Three identical separators go on the 6.8 mm axle of a hand stamp, so we need 30,000 a year. One lies between each outer wheel and its steel leg. The third parts two rubber type bands that would otherwise rub where two drums meet.

The legs are 116 mm apart. Eleven wheels, each 9.9 mm wide, share that length with the separators, and at least 1 mm of total play must remain. Elsewhere the bands are parted by 2 mm wheel discs, and the printed characters should be evenly spaced.

From the axle's centre, the type on the drums reaches 24.1 mm and the finger rims of the wheels reach 29.2 mm. Fingers should touch only the rims. Side loads are slight.

Three separators can share 116 − 108.9 − 1 = 6.1 mm. At 2 mm each they leave 1.1 mm of play, and the middle one matches the wheel discs, so the character pitch stays even.

The diameter is 50 mm. Its 25 mm radius covers the type's 24.1 mm, so neighbouring bands cannot touch on their drums, and it stays 4.2 mm inside the finger rims.

A plain disc does the whole job. I blank it from 2 mm DC01 and pierce it in the same stroke of a compound die, which suits 30,000 a year. Nickel plating protects it from damp ink. The 7.1 mm hole slides freely on the 6.8 mm axle; the disc may turn or stand still.

CAD program (FreeCAD, mm):

```python
"""Spacer."""

import FreeCAD as App
import Part
from FreeCAD import Vector

DISC_T = 2
SPACER_D, SPACER_T = 50, DISC_T  # as thick as a disc, which evens the line's pitch and fills the frame
SHEET_HOLE = 7.1

half = Part.makeCylinder(SPACER_D / 2, SPACER_T / 2).cut(
    Part.makeCylinder(SHEET_HOLE / 2, SPACER_T / 2)
)
result = half.fuse(half.mirror(Vector(0, 0, 0), Vector(0, 0, 1)))
Part.show(result)
```
